This is the beam of a pallet wrapper's turning arm, from the hub to the hanging mast. Measure outward from the turning axis and up from the hub's support ring, on which the beam lies.

- **Hub:** the ring is 174 mm across. The cone round it has a radius of 102 mm at ring height, leans outward by 23 degrees, and will be cut to suit. A fixed post fills the centre to 60 mm radius and, from 108 mm up, a slip ring to 100 mm. The hub flange is 196 mm up.
- **Mast head:** two cheeks, 80 mm apart, start at 1,130 mm. Its roof starts at 1,180.
- **Cables:** they run inside. Two leave sideways, on the right as seen from the axis, at 1,050 mm, 60 mm up, through one 50 mm grommet. A box on top has M4 screws at 995 and 1,075 mm and a 28 mm cable hole at 1,106.

The mast and film weigh 1.9 kN at 1,310 mm, and hang down to 2.5 m below the beam's middle. An emergency stop adds 1.3 kN m about the axis. 40 a year.

The beam is bent downward by the mast, sideways by a stop, and twisted because the mast hangs far below it. A closed section suits all three and carries the cables inside.

I take 140 x 80 x 4 mild steel tube. The 80 mm fits between the mast head's cheeks. The height of 140 mm gives about 62,000 mm³, so 1.9 kN x 1.15 m at the hub makes 35 MPa. A stop adds at most 1.3 kN m over about 45,000 mm³, or 29 MPa, sideways.

The inner end is mitred at 23 degrees, parallel to the cone. The underside then reaches in to 66 mm and laps the support ring by 20 mm, while higher up the end leans back clear of the slip ring. A square end would either hit the slip ring or miss the support.

The outer end is square at 1,180 mm, 50 mm inside the cheeks. The 50 mm side hole lies near mid-height, where the downward bending stress is low. A stop's sideways bending does load that wall, but the hole is only 260 mm from the mast: 1.3 kN m x 260 / 1,310 is 0.26 kN m, or about 8 MPa with the hole cut out. Twist loads it more: a stop's 1.3 kN m is a push of 1 kN at 1.31 m, and acts at most 2.5 m below the beam. That 2.5 kN m over 2 x 136 x 76 x 4 mm³ makes 30 MPa of shear, and about four times as much at the hole's edge: 120 MPa, or half the steel's yield of 235 MPa. The box's two M4 holes are tapped straight into the wall.

The part in build123d (millimetres):

```python
"""Arm tube, about its middle, which is 638 mm from the turning axis and 70 mm above the support ring.

z runs outward, x up, and y to the right as seen from the axis. ARM_Z and RUN_Z are heights above the floor.
"""

import math
from itertools import pairwise
from build123d import *

ADD, CUT, KEEP = Mode.ADD, Mode.SUBTRACT, Mode.INTERSECT
THROUGH = (-4000, 4000)
CENTRE = [(0, 0)]


def tan(a):
    return math.tan(math.radians(a))


def ends(size):
    """A size about zero, or a pair, as (from, to)."""
    return tuple(sorted(size)) if isinstance(size, tuple) else (-size / 2, size / 2)


CONE_ANGLE = 23
ARM_H, ARM_W, ARM_WALL, ARM_Z = 140, 80, 4, 3032
ARM_ROOT = 96
ARM_END = 1180
BOX_R = 1050
BOX_SCREWS = [(-55, 0), (25, 0)]
BOX_HOLE, RUN_Z = (56, 0), 3022  # cables run inside the arm at this height


def pull(sketch, span, axis="z", mode=ADD):
    low, high = ends(span)
    plane = {"x": Plane.YZ.offset(low), "y": Plane.XZ.offset(-high), "z": Plane.XY.offset(low)}[axis]
    extrude(sketch.moved(plane.location), amount=high - low, dir=plane.z_dir, mode=mode)


def outline(points):
    """A polygon; a third number rounds that corner."""
    with BuildSketch() as sketch:
        turn = sum(a[0] * b[1] - a[1] * b[0] for a, b in pairwise([*points, points[0]]))
        Polygon(*[q[:2] for q in (points if turn > 0 else points[::-1])], align=None)
        for x, y, r in (q for q in points if len(q) == 3 and q[2]):
            fillet(sketch.vertices().sort_by_distance((x, y, 0))[0], r)
    return sketch.sketch


def profile(points, span, axis="z", mode=ADD):
    pull(outline(points), span, axis, mode)


def block(u, v, span, r=0, axis="z", mode=ADD):
    (u0, u1), (v0, v1) = ends(u), ends(v)
    profile([(u0, v0, r), (u1, v0, r), (u1, v1, r), (u0, v1, r)], span, axis, mode)


def rounds(d, span, points=CENTRE, axis="z", mode=ADD):
    with BuildSketch() as sketch:
        with Locations(*points):
            Circle(d / 2)
    pull(sketch.sketch, span, axis, mode)


def holes(d, points=CENTRE, span=THROUGH, axis="z"):
    rounds(d, span, points, axis, CUT)


def tube(w, h, wall, length, start=0, end=0):
    """Cold-formed hollow section about z, its ends mitred across w."""
    block(w, h, length + 2 * w, 2 * wall)
    block(w - 2 * wall, h - 2 * wall, THROUGH, wall, mode=CUT)
    reach = w / 2 + 1
    profile([(x * reach, z * length / 2 + x * reach * tan(a)) for x, z, a in ((-1, -1, start), (1, -1, start), (1, 1, end), (-1, 1, end))], h + 2, "y", KEEP)


middle = (ARM_ROOT + ARM_END) / 2
with BuildPart() as p:
    tube(ARM_H, ARM_W, ARM_WALL, ARM_END - ARM_ROOT, CONE_ANGLE)
    holes(50, [(RUN_Z - ARM_Z, BOX_R - middle)], (0, ARM_W), "y")
    holes(28, [(0, BOX_R + BOX_HOLE[0] - middle)], (0, ARM_H), "x")
    holes(4, [(y, BOX_R - middle + x) for x, y in BOX_SCREWS], (0, ARM_H), "x")

result = p.part
```
